- Lets a child's finger work a tiny slide switch inside a toy quadcopter.
- Datum: middle of the switch on the board's top face; y points to the rear wall, z up.
- Switch: rear face at y 1.3. Its lever is 1.3 mm wide and 0.8 mm thick, centred at z 0.7, and stands out 1.5 mm. It travels 1.5 mm along x, half to each side.
- Rear wall: inner face at y 2.3, outer face at y 3.35. Its slot is 5.2 mm wide and runs from z 0 to 2.2.
- Dropped in from above before the body closes. It must not fall out of the slot or let the child see in.
- Light finger force, dry rooms, 300,000 a year.

The lever ends inside the wall, so this piece carries its motion out. A fork, 1.36 mm wide and open at the bottom, drops over the 1.3 mm lever with almost no lost travel.

The knob is 3.1 mm wide and stands 0.6 mm proud of the wall: enough for a fingertip, but little to catch in a crash. In the 5.2 mm slot it keeps 0.3 mm free at each end of the travel, so the switch's own stops act first.

Behind the wall a flange, 7 mm wide and 0.72 mm thick, keeps the slider in. It still covers the slot's width at both ends of travel, by 0.15 mm at the tighter side. PA6 slides well on the shell without grease. The fork opens downward, so a plain two-part mould forms the piece.

The part in OpenSCAD (millimetres):

```openscad
// Switch slider. Its origin is on its underside, in the middle of the flange's face toward the switch:
// at y 1.45, z 0.15 from the brief's datum, and at x 0 when the lever is in mid-travel.

$fn = 96;

BODY_HALF = 13.6;
SWITCH_L = 2.6;
SWITCH_H = 1.4;
LEVER_W = 1.3;
LEVER_T = 0.8;
LEVER_OUT = 1.5;
SWITCH_Y = 10.25;
SLIDER_W = 7;
SLIDER_T = 0.72;
SLIDER_H = 2.1;
SLIDER_GAP = 0.15;
KNOB_W = 3.1;
KNOB_H = 1.85;
KNOB_PROUD = 0.6;
KNOB_R = 0.4;
eps = 0.01;

// Room for the switch's lever, open to the bottom and the back.
module slider_fork() {
    w = LEVER_W + 0.06;
    h = (SWITCH_H + LEVER_T) / 2 - SLIDER_GAP + 0.05;
    translate([-w / 2, -LEVER_OUT, -eps])
        cube([w, 2 * LEVER_OUT, h + eps]);
}

reach = BODY_HALF + KNOB_PROUD - SWITCH_Y - SWITCH_L / 2 - SLIDER_GAP;

module knob() {
    linear_extrude(KNOB_H)
        hull() {
            translate([-KNOB_W / 2, 0])
                square([KNOB_W, reach - KNOB_R]);
            for (side = [-1, 1])
                translate([side * (KNOB_W / 2 - KNOB_R), reach - KNOB_R])
                    circle(KNOB_R);
        }
}

difference() {
    union() {
        knob();
        translate([-SLIDER_W / 2, 0, 0])
            cube([SLIDER_W, SLIDER_T, SLIDER_H]);
    }
    slider_fork();
}
```
